- The fixed half of a drone's front arm hinge, at the end of a cross beam. One part for left and right, turned over.
- Datum: the pivot axis at mid-height, x outward along the beam, y toward the folded arm.
- Beam: a box 35.1 x 47.8 mm inside; it ends at x = -38, with its middle at y = -19.
- M6 rail screws cross the beam at x = -54, 12.5 mm above and below the middle. M5 screws for the leg come from below at x = -44 and -90.
- Arm: a fork with ears 49.9 mm apart on a 10 mm pin, in flanged bushes of 12 mm. It opens 45 degrees forward and folds back by 131.5.
- Latch: a hook 12.7 mm thick grips a 5 mm bolt, 14.5 mm along the open arm and 59 mm beside its pivot line, with 800 N.
- A 4 mm rubber pad stops the arm; a 6 x 9 mm sensor watches the hook.
- Two 5.2 mm cables and two thinner ones pass through.
- Load: 220 N upward, 680 mm out. 1,000 a year.

Bushes, threads, catch and stop must stay true to each other under 150 N m, so the root is one block milled from 6061-T6 bar.

Its tail is 34.8 x 47.4 mm and slides 62 mm into the beam, where the rail's and leg's screws hold it. The head keeps the full 47.4 mm height, because that spreads the bushes. Their centres are 37 mm apart, so each bears 150 / 0.037 = 4 kN, or 33 MPa on 10 x 12 mm.

A 15 mm high way runs through tail and head for the cables, and a round trough turns it toward the open arm. A gap of the same height lets the hook reach its bolt, which is held above and below. The pad's seat is next to a solid face that stops the fork if the rubber gives too far. The sensor has a bore in the cable way's floor.

Pockets 13 mm deep lighten both faces. The leg threads are cut from both faces too, so the block fits either side of the aircraft.

CAD program (CadQuery, mm):

```python
"""Hinge root."""

import math
import cadquery as cq

PIVOT_X = 224
RAIL_X = 170
BEAM_END = 186
BEAM_W = 38.1
CORNER_SCREW_Z = 12.5
OPEN_ANGLE = 45
ROOT_H, ROOT_W, ROOT_BOSS, ROOT_NOSE, ROOT_SIDE, ROOT_TAIL = 47.4, 34.8, 11, 36, -48, -100
ROOT_SHOULDER = BEAM_END - PIVOT_X
ROOT_STOP, ROOT_FLAT = 0.8, 10.4  # the fork's wall meets this face when the arm is folded; the boss is flat beside it
ROOT_SLOT, SLOT_FLOOR, TROUGH_V, LATCH_FLOOR = 15, -31, -35, -40  # cable way; a round trough leads it into the open arm's bore
CATCH, CATCH_LUG = (14.5, -59), 6.5
BUSH_D = 12
PAD, PAD_V, PAD_SQUEEZE = (7, 44, 4), -41.5, 1  # width, height, thickness; squeezed so far as the latch passes centre
HOOK_SENSOR = (6, 9)
HOOK_SENSOR_X = -33
LEG_X = 157
LEG_SCREW_X = 23
SIDES = (1, -1)


def outline(points, radius=0.0):
    """A polygon; a corner's third number is its own radius."""
    corners = [p[:2] for p in points]
    shape = cq.Sketch().polygon(corners + corners[:1])
    for p in points:
        if r := p[2] if len(p) > 2 else radius:
            shape = shape.reset().vertices(cq.selectors.NearestToPointSelector((*p[:2], 0))).fillet(r)
    return shape.reset()


def in_root(u, v):
    c, s = math.cos(math.radians(OPEN_ANGLE)), math.sin(math.radians(OPEN_ANGLE))
    return (u * c + v * s, v * c - u * s)


ROOT_SCREWS = [(LEG_X + s * LEG_SCREW_X - PIVOT_X, -BEAM_W / 2) for s in SIDES]
PAD_SEAT = ROOT_NOSE + PAD_SQUEEZE - PAD[2]
ROOT_POCKET_DEPTH, TROUGH_DEPTH, LATCH_GAP_END = 13, 28, in_root(*CATCH)[0] + CATCH_LUG + ROOT_SLOT / 2


def root_body():
    """x outward along the beam, y toward the side that the arm folds to, the pivot at the origin."""
    back, face, lug = (ROOT_W - BEAM_W) / 2, -(ROOT_W + BEAM_W) / 2, in_root(*CATCH)
    flank = lug[0] + CATCH_LUG
    profile = outline([
        (ROOT_TAIL, back, 2), (ROOT_TAIL, face, 2), (ROOT_SHOULDER, face),
        (ROOT_SHOULDER, lug[1] - CATCH_LUG, 6), (flank, lug[1] - CATCH_LUG, 6),
        (flank, ROOT_SIDE * math.sqrt(2) - flank, 3.5),
        (*in_root(PAD_SEAT, ROOT_SIDE), 2), (*in_root(PAD_SEAT, PAD_V + 6), 3.5),
        (*in_root(ROOT_NOSE, PAD_V + 11), 2), (*in_root(ROOT_NOSE, -2), 3),
        in_root(0, ROOT_BOSS - 0.1), (0, ROOT_STOP), (ROOT_SHOULDER, ROOT_STOP), (ROOT_SHOULDER, back),
    ])
    boss = cq.Workplane("XY").circle(ROOT_BOSS).extrude(ROOT_H / 2, both=True)
    flat = (
        cq.Workplane("XY")
        .center(-ROOT_FLAT - ROOT_BOSS / 2, ROOT_STOP + ROOT_BOSS / 2)
        .rect(ROOT_BOSS, ROOT_BOSS)
        .extrude(ROOT_H, both=True)
    )
    return cq.Workplane("XY").placeSketch(profile).extrude(ROOT_H / 2, both=True).union(boss).cut(flat)


def root_pocket():
    return outline([in_root(u, v) for u, v in ((28, -43), (31, -8), (12, -12), (-12, -22), (-8, -36), (12, -43))], 5.5)


def tail_pocket():
    """Between the tail's inner thread and the corner screws."""
    centre = ((ROOT_SCREWS[1][0] + RAIL_X - PIVOT_X) / 2 - 0.5, -BEAM_W / 2)
    return cq.Sketch().push([centre]).rect(24, ROOT_W - 5).reset().vertices().fillet(5.5).reset()


root = root_body()
for s in SIDES:
    for pocket in (root_pocket(), tail_pocket()):
        root = root.cut(
            cq.Workplane("XY", origin=(0, 0, s * ROOT_H / 2)).placeSketch(pocket).extrude(-s * ROOT_POCKET_DEPTH)
        )

cable_way = cq.Workplane("XY", origin=(ROOT_TAIL - 10, SLOT_FLOOR, 0)).box(
    ROOT_NOSE - ROOT_TAIL + 10, 60, ROOT_SLOT, centered=(False, False, True)
)
trough = (
    cq.Workplane("YZ")
    .workplane(offset=ROOT_NOSE)
    .slot2D(-2 * TROUGH_V, ROOT_SLOT)
    .extrude(-TROUGH_DEPTH)
    .rotate((0, 0, 0), (0, 0, 1), -OPEN_ANGLE)
)
latch_gap = (
    cq.Workplane("XZ", origin=(ROOT_SHOULDER, LATCH_FLOOR, 0))
    .slot2D(2 * (LATCH_GAP_END - ROOT_SHOULDER), ROOT_SLOT)
    .extrude(30)
)
root = root.cut(cable_way).cut(trough).cut(latch_gap)

bush_hole = cq.Workplane("XY").circle(BUSH_D / 2).extrude(ROOT_H, both=True)
catch_hole = cq.Workplane("XY").pushPoints([in_root(*CATCH)]).circle(5.1 / 2).extrude(ROOT_H, both=True)
leg_threads = cq.Workplane("XY").pushPoints(ROOT_SCREWS).circle(5 / 2).extrude(ROOT_H, both=True)
corner_holes = (
    cq.Workplane("XZ", origin=(RAIL_X - PIVOT_X, 0, 0))
    .pushPoints([(0, s * CORNER_SCREW_Z) for s in SIDES])
    .circle(6.6 / 2)
    .extrude(BEAM_W)
)
hook_sensor_hole = (
    cq.Workplane("XZ", origin=(HOOK_SENSOR_X, SLOT_FLOOR, 0))
    .circle((HOOK_SENSOR[0] + 0.1) / 2)
    .extrude(HOOK_SENSOR[1] + 1)
)
root = root.cut(bush_hole).cut(catch_hole).cut(leg_threads).cut(corner_holes).cut(hook_sensor_hole)

result = root
```
